A boat toilet needs a seat that hinges up behind the bowl. Datum: deck level, centre plane; x right, y aft, z up, mm.
- It rests on a flat surface at z 238 round an oval opening, y −168 to 108, x ±122.
- Two lugs on that surface, at x ±173, y −30, are 32 long, 3.5 wide and 5 high; they are there to stop sideways sliding.
- Hinge axis: y 186, z 288. Each pin has a 10 mm neck, 5.4 long, starting at x ±93.6.
- Shut lid: a ring rib about 24 outside the opening comes down to z 258 and brings 1,000 N. The lid's walls leave room to y −217 and x ±188 at z 240; the hinge block starts at y 158, between x ±89.
- Open lid: turned back 113° on the same axis; the seat can follow it as far. At x ±93 to ±99 the lid's rear edge has then swung under the axis and forward, up to y 141, z 270; the shut seat must clear it.
- Sitter: 1,500 N, at worst all on the front edge.
- Skin, urine, cleaners; wiped daily.
- 10,000 a year.

The sitter may load the front edge alone, so the ring needs depth without thick plastic. I mould it in ABS as a hollow arch, open below, 20 mm high with 3.5 mm walls. Both walls stand on the surface under it, and 18 radial ribs, 1.8 mm thick, tie them together and stand there too.

The ring is 42 mm wide at the front and 56 mm at the sides, where thighs rest. Its edges are rounded to 14 mm. That leaves a flat crown at z 258, exactly where the lid's rib lands. The two lugs fit inside the arch close to its outer wall, between ribs.

Two arms, 5 mm thick, run back outside the hinge block and rise to the axis; their 10.3 mm holes turn on the pins' necks. The outer and inner faces lean 3 degrees, so the ring leaves its mould easily. A slide on each side forms an arm with its hole.

The model, in CadQuery:

```python
"""Seat."""

import cadquery as cq

WALL = 3.5
DRAFT = 1
SIDE_DRAFT = 0.6
DECK_Z = 238
HINGE_Y = 186
HINGE_Z = 288
PIN_NECK = 10
EAR_X = 93
EAR_T = 5
OPENING = (-168, 108, 122)
SEAT_EDGE, SEAT_H, SEAT_R, SEAT_CREST, SEAT_RIBS = (-212, 154, 180), 20, 14, 24, 18


def hull(*discs):
    """The outline round discs (x, y, radius) that are listed anticlockwise."""
    corners = []
    for (x0, y0, r0), (x1, y1, r1) in zip(discs, discs[1:] + discs[:1]):
        run = cq.Vector(x1 - x0, y1 - y0)
        lean = (r0 - r1) / run.Length
        out = run.normalized() * lean + cq.Vector(run.y, -run.x).normalized() * (1 - lean**2) ** 0.5
        corners.append((cq.Vector(x0, y0) + out * r0, cq.Vector(x1, y1) + out * r1))
    edges = []
    for (start, end), (following, _) in zip(corners, corners[1:] + corners[:1]):
        edges.append(cq.Edge.makeLine(start, end))
        edges.append(cq.Edge.makeTangentArc(end, end - start, following))
    return cq.Wire.assembleEdges(edges)


def stadium(size, z, grow=0.0):
    """As an oval, but with round ends and straight sides."""
    front, rear, half = size
    return cq.Workplane("XY", origin=(0, (front + rear) / 2, z)).slot2D(
        rear - front + 2 * grow, 2 * (half + grow), 90
    )


def seat_form(inset=0.0):
    """The seat, solid: an arch with a flat crown, narrow at the front and wide at the sides."""
    opening = stadium(OPENING, DECK_Z, 2 + inset).extrude(SEAT_H - inset, taper=-3)
    return (
        stadium(SEAT_EDGE, DECK_Z, -inset)
        .extrude(SEAT_H - inset, taper=3)
        .cut(opening)
        .faces(">Z")
        .edges()
        .fillet(SEAT_R - inset)
    )


knee = (130, 43, 10)  # the arm is cranked to clear the open lid
arm_outline = (
    cq.Sketch()
    .face(hull((103, 8.5, 8), knee))
    .face(hull(knee, (HINGE_Y, HINGE_Z - DECK_Z, 11)))
    .clean()
)
# the inner face of the seat's hinge arm leans by the draft
arm = (
    cq.Workplane("YZ", origin=(EAR_X, 0, DECK_Z))
    .transformed(rotate=(DRAFT, 0, 0))
    .placeSketch(arm_outline)
    .extrude(EAR_T, taper=DRAFT)
)

# they stand on the flat surface under the seat and tie the arch's two walls
ribs = (
    cq.Workplane("XY", origin=(0, (SEAT_EDGE[0] + SEAT_EDGE[1]) / 2, DECK_Z))
    .polarArray(OPENING[2] + SEAT_CREST, 90, 360, SEAT_RIBS)
    .rect(90, 1.8)
    .extrude(SEAT_H, taper=-SIDE_DRAFT)
    .intersect(seat_form(WALL / 2))
)

hinge_hole = (
    cq.Workplane("YZ", origin=(0, HINGE_Y, HINGE_Z))
    .circle((PIN_NECK + 0.3) / 2)
    .extrude(EAR_X + 2 * EAR_T, both=True)
)

result = (
    seat_form()
    .union(arm)
    .union(arm.mirror("YZ"))
    .cut(seat_form(WALL))
    .cut(hinge_hole)
    .union(ribs)
)
```
